- Body of an operator's box that stands sloping on a post in a dusty workshop. Two end pieces are welded on later, each with a 16 mm return that closes the front rim at its end.
- Datum: the middle of the box; "up" means up the slope.
- Front: a 317 x 178 mm panel on a foam seal, with its outer face 5 mm above the box. Six M3 screws at 0 and ±145 mm across, ±84 mm up.
- Behind the panel: a touch screen that takes 152 mm of height with its clamps, and buttons that reach 47 mm back from the panel's outer face. Their cables need about 30 mm more.
- Back: a bracket with four M5 threads, ±18 mm across, 5 and 65 mm up.
- Upper side: a bow handle with M5 threads 190 mm apart.
- Lower side: a conduit gland M25.
- Load: a 60 N push on a button. 60 a year.

A panel that seals against dust needs a flat rim, so the section is a C with its edges turned in. It is bent from one 1.5 mm DC01 sheet: 190 mm high, 76 mm deep and 332 mm long, with 16 mm returns.

The returns leave an opening of 158 mm, so the screen and its clamps pass with 3 mm at each side. They also hold the six 4.2 mm holes for M3 clinch nuts, since 1.5 mm sheet is too thin for a useful thread.

The depth comes from the buttons. They end 34 mm above the box's back, which leaves 32.5 mm inside for the cables.

The back has four 5.5 mm holes for the bracket. The handle's two holes are in the upper side. The 25.2 mm gland hole is in the lower side, where falling dust doesn't settle on it. The returns are bent first, while the sheet is still open, then the sides. Powder coat finishes it once the end pieces are welded on.

The part in CadQuery (millimetres):

```python
"""Box shell. The origin is in the middle of the back's outer face; x runs down the slope of the face, z to the front."""

import cadquery as cq


def grid(dx, dy, x=0, y=0):
    """The corners of a rectangle dx by dy about (x, y)."""
    return [(x + a * dx / 2, y + b * dy / 2) for a in (-1, 1) for b in (-1, 1)]


def row(pitch, count, middle=0):
    return [middle + pitch * (k - (count - 1) / 2) for k in range(count)]


def span(size, middle=0):
    return middle - size / 2, middle + size / 2


SHEET_T = 1.5
SHEET_R = 2
BOX = (335, 190, 76)
BOX_RETURN = 16
BOX_SCREWS = grid(36, 60, 0, 35)
FACE_SCREWS = [(x, y) for x in row(145, 3) for y in row(168, 2)]
HANDLE_L = 190
GLAND_HOLE = 25.2

FOOT = (True, True, False)
width = BOX[0] - 2 * SHEET_T

inside = (
    cq.Workplane("XY", origin=(0, 0, SHEET_T))
    .box(BOX[1] - 2 * SHEET_T, width, BOX[2] - 2 * SHEET_T, centered=FOOT)
    .edges("|Y")
    .fillet(SHEET_R)
)
opening = cq.Workplane("XY", origin=(0, 0, BOX[2] / 2)).box(
    BOX[1] - 2 * BOX_RETURN, width, BOX[2] / 2, centered=FOOT
)

box_screws = (
    cq.Workplane("XY")
    .pushPoints([(-up, across) for across, up in BOX_SCREWS])
    .circle(5.5 / 2)
    .extrude(SHEET_T)
)
handle_screws = (
    cq.Workplane("YZ", origin=(-BOX[1] / 2, 0, BOX[2] / 2))
    .pushPoints([(y, 0) for y in span(HANDLE_L)])
    .circle(5.5 / 2)
    .extrude(SHEET_T)
)
gland = (
    cq.Workplane("YZ", origin=(BOX[1] / 2, 0, BOX[2] / 2))
    .circle(GLAND_HOLE / 2)
    .extrude(-SHEET_T)
)
face_screws = (
    cq.Workplane("XY", origin=(0, 0, BOX[2]))
    .pushPoints([(-up, across) for across, up in FACE_SCREWS])
    .circle(4.2 / 2)  # M3 clinch nuts
    .extrude(-SHEET_T)
)

result = (
    cq.Workplane("XY")
    .box(BOX[1], width, BOX[2], centered=FOOT)
    .edges("|Y")
    .fillet(SHEET_R + SHEET_T)
    .cut(inside)
    .cut(opening)
    .cut(box_screws)
    .cut(handle_screws)
    .cut(gland)
    .cut(face_screws)
)
```
